At the fingertip of a pneumatic glove, the closed end of a bellows has to be tied to the cloth strip that it bends. That is this part's whole job.

Take x toward the fingertip and z up from the cloth, in mm. The bellows lies at z 14 and its folds, 17 across, end at x -3. A hollow, flexible 9 stem follows, then a closed collar, 11.6 across, from x 0.3 to 1.9. The strip is one layer of 2 mm neoprene and ends in a half round at x 11. The wearer's finger is right under it, so nothing hard may stand more than 0.5 out of the cloth there.

Air pushes the end forward with 20 N; vacuum pulls it back with 9 N. The bellows is fitted last, from the thumb side, which is -y, and must be replaceable. The front gets knocked against tables and cups. 100,000 a year.

There is little cloth ahead of the bellows, yet 20 N at 14 mm height tips the part forward with 280 N mm. A 2 mm thick heel therefore reaches back under the last folds, with 3.5 mm of air between them. It carries one pair of studs, and a second pair stands ahead of the jaw. The rows are 8 mm apart, so the heel's pair holds 35 N, or 2.8 MPa in each 2.8 mm stud. The studs are heat-staked in a keeper under the cloth, which is one reason for nylon.

The jaw is 3 mm thick. The folds push on its rear face and the collar pulls on its front face. Its mouth is 6.5 mm: the hollow stem is pinched oval to pass and then springs round. The box ahead of the jaw is open to the same side for the collar. Its front is crowned to a 32 mm radius with 1 mm rounded edges, for knocks. Two slides in the mould form the box's room and the studs.

The model, in build123d:

```python
"""Tip anchor. A box that is open to the thumb side, with one pair of studs ahead of its jaw and one under its heel."""

from build123d import *

CLOTH = 2
AXIS_H = 14
SINK = 0.4
STUD_D, STUD_HOLE, STUD_SPAN, STAKE_D, STAKE_H = 2.8, 3, 6.5, 4.4, 0.6
TIP_ROWS = (-4.5, 3.5)
KEEPER_T = 1
KEEPER_SINK = 0.6
FOLD_START = 3
STEM_D = 9
CLIP_W = 2 * FOLD_START
CLIP_WALL = 2
CLIP_LEGS = 13
FOOT_T = 2
TIP_MOUTH = 6.5
HOOD_D = 18
HOOD_ROOM = 13.6
JAW_T = 3
TIP_ANCHOR_L, TIP_CROWN, TIP_CROWN_Z, HEEL_L = 12, 32, 11, 4.5
UP = (Align.CENTER, Align.CENTER, Align.MIN)


def spun(points, axis=Axis.X):
    """A solid of revolution from (along, radius) points."""
    with BuildPart() as part:
        with BuildSketch(Plane(axis.position, x_dir=axis.direction, z_dir=Plane(axis.position, z_dir=axis.direction).x_dir)):
            Polygon(*points, align=None)
        revolve(axis=axis)
    return part.part


def drafted(section, plane, depth, taper):
    """A sketch drawn out from a parting plane, with draft; a negative depth goes the other way."""
    with BuildPart() as part:
        with BuildSketch():
            add(section)
        extrude(amount=abs(depth), taper=taper)
        if depth < 0:
            mirror(about=Plane.XY, mode=Mode.REPLACE)
    return part.part.moved(Location(plane))


def stud_places(rows, x=0):
    return [(x + row, side * STUD_SPAN / 2) for row in rows for side in (-1, 1)]


def arch(d):
    """The anchor's outline from the rear: a full disc on the bellows' axis, over a block that reaches down to the cloth."""
    with BuildSketch() as sketch:
        with Locations((0, AXIS_H)):
            Circle(d / 2)
        Rectangle(CLIP_LEGS, AXIS_H, align=UP[1:])
    return sketch.sketch


def jaw(d, mouth):
    """A seat for a neck of diameter d, open to the thumb side through a flared mouth."""
    lip = [(0, mouth / 2), (-d / 2, mouth / 2), (-d / 2 - 7, mouth / 2 + 2)]
    with BuildSketch() as sketch:
        with Locations((0, AXIS_H)):
            Circle(d / 2)
            Polygon(*lip, *((y, -z) for y, z in lip[::-1]), align=None)
    return sketch.sketch


def keeper_top(layers):
    """Where a keeper's face lies under the sole, with so many layers of cloth squeezed between."""
    return layers * (SINK - CLOTH) + KEEPER_SINK


def studs(rows, layers, staked):
    """As moulded, a stud is longer by what fills the keeper's countersink."""
    r, neck, head, end = STUD_D / 2, STUD_HOLE / 2, STAKE_D / 2, keeper_top(layers) - KEEPER_T
    proud = STAKE_H * ((head**2 + head * neck + neck**2) / (3 * r**2) - 1)
    point = [(end, 0), (end, head), (end + STAKE_H, neck), (end + STAKE_H, r)] if staked else [
        (end - proud, 0), (end - proud, r - 0.3), (end - proud + 0.3, r)]
    return [spun([*point, (0, r + 0.05), (FOOT_T / 2, r + 0.05), (FOOT_T / 2, 0)], Axis((x, y, 0), (0, 0, 1))) for x, y in stud_places(rows)]


def side_room(x0, x1, to_floor, reach=HOOD_D):
    """The room in an anchor that takes the bellows' collar from the thumb side."""
    r, draft = HOOD_ROOM / 2, reach / 80
    with BuildPart() as part:
        with BuildSketch(Plane.YZ.offset(x0 - 1)):
            with Locations((0, AXIS_H)):
                Circle(r)
                Polygon((0, r), (-reach, r + draft), (-reach, -r - draft), (0, -r), align=None)
            if to_floor:
                leg = CLIP_LEGS / 2 - CLIP_WALL
                Polygon((leg, FOOT_T + 0.2), (leg, AXIS_H), (-reach, AXIS_H), (-reach, FOOT_T + 0.2 - (reach + leg) / 80), align=None)
        extrude(amount=x1 - x0 + 2)
        with BuildSketch():
            Polygon((x0 - draft, -reach), (x1 + draft, -reach), (x1 - draft, reach), (x0 + draft, reach), align=None)
        extrude(amount=2 * AXIS_H, mode=Mode.INTERSECT)
    return part.part


TIP_ROOM = (JAW_T - CLIP_W / 2, TIP_ANCHOR_L - CLIP_W - 0.4, True)
staked = True  # as it sits in the glove, with the studs' heads formed; False gives the part as moulded

rear, seat_ = Plane.YZ.offset(-CLIP_W / 2), jaw(STEM_D, TIP_MOUTH)
with BuildSketch() as sole:  # the heel lies under the last folds
    Rectangle(CLIP_LEGS, FOOT_T, align=UP[1:])
hood, heel = drafted(arch(HOOD_D), rear, TIP_ANCHOR_L + 1, 0.6), drafted(sole.sketch, rear, -HEEL_L, 0.6)
room, pegs = side_room(*TIP_ROOM), studs(TIP_ROWS, 1, staked)
with BuildPart() as part:
    add(hood)
    with Locations((TIP_ANCHOR_L - CLIP_W / 2 - TIP_CROWN, 0, TIP_CROWN_Z)):  # the crowned front
        Cylinder(TIP_CROWN, 2 * HOOD_D, rotation=(90, 0, 90), mode=Mode.INTERSECT)
    fillet(part.faces().sort_by(Axis.X)[-1].edges(), 1)
    add([heel, *pegs])
    add(room, mode=Mode.SUBTRACT)
    with BuildSketch(rear):
        add(seat_)
    extrude(amount=JAW_T + 1, mode=Mode.SUBTRACT)

result = part.part
```
